Between a robot's welded tub and the 2 mm sheet deck that closes it, we need a seal against rain and wheel spray. The tub's top frame offers flat lands: y 176 to 210 along both sides, x 294 to 312 at both ends, and two cross beams, from x 160 to 192 and from -192 to -160, measured from its centre.

Sixteen M6 screws clamp the deck at (±303, ±200), (±130, ±200), (0, ±200), (±303, ±62) and (176, ±62). Each passes a metal spacer ring, 12 mm across and 2 mm high, which fixes the gap; the rings must not wander while the deck is lowered on. The deck comes off for repairs. 100 robots are built a year.

The deck is thin and its screws are up to 173 mm apart, so a hard gasket would bow it upwards between them. I use soft closed-cell EPDM foam with an adhesive face, 3 mm thick. The spacer rings stop it at 2 mm, a squeeze of one third, whatever the screws' torque.

The band is 18 mm wide and centred on the screws, which just fits the end lands and leaves about 3 mm of foam on each side of a ring. The ring holes are cut at 11.5 mm, so the foam grips the 12 mm rings and holds them in place while the deck comes down.

It is one piece, 624 x 418 mm, so there are no joints to leak. A cross band at x 176 carries the two rings there; the tub's other cross beam has no screws and gets none. Laser cutting needs no die, which suits 100 a year.

CAD program (CadQuery, mm):

```python
"""Deck gasket. A band along the screws; it holds their spacers."""

import cadquery as cq

FOAM = 3
FOAM_BAND = 18
SPACER_HOLE = 11.5
BEAM_X = 176
END_BAR_X = 303
RAIL_SCREW_Y, FOOT_Y = 200, 62
SIDES = (-1, 1)  # right, left


def corners(x, y):
    return [(i * x, j * y) for i in SIDES for j in SIDES]


PILLARS = [(x, side * RAIL_SCREW_Y) for x in (-END_BAR_X, 0, END_BAR_X) for side in SIDES]
DECK_SCREWS = corners(130, RAIL_SCREW_Y) + [(-END_BAR_X, side * FOOT_Y) for side in SIDES]
FOOT_SCREWS = [(x, side * FOOT_Y) for x in (BEAM_X, END_BAR_X) for side in SIDES]
FRAME_SPOTS = PILLARS + DECK_SCREWS + FOOT_SCREWS

half = FOAM_BAND / 2
result = (
    cq.Workplane("XY")
    .box(2 * (END_BAR_X + half), 2 * (RAIL_SCREW_Y + half), FOAM, centered=(True, True, False))
    .edges("|Z")
    .fillet(half)
    .faces(">Z")
    .workplane(origin=(0, 0, 0))
    .pushPoints(FRAME_SPOTS)
    .hole(SPACER_HOLE)
)

for x0, x1 in ((-END_BAR_X, BEAM_X), (BEAM_X, END_BAR_X)):
    bay = (
        cq.Workplane("XY")
        .center((x0 + x1) / 2, 0)
        .rect(x1 - x0 - FOAM_BAND, 2 * (RAIL_SCREW_Y - half))
        .extrude(FOAM)
        .edges("|Z")
        .fillet(4)
    )
    result = result.cut(bay)
```
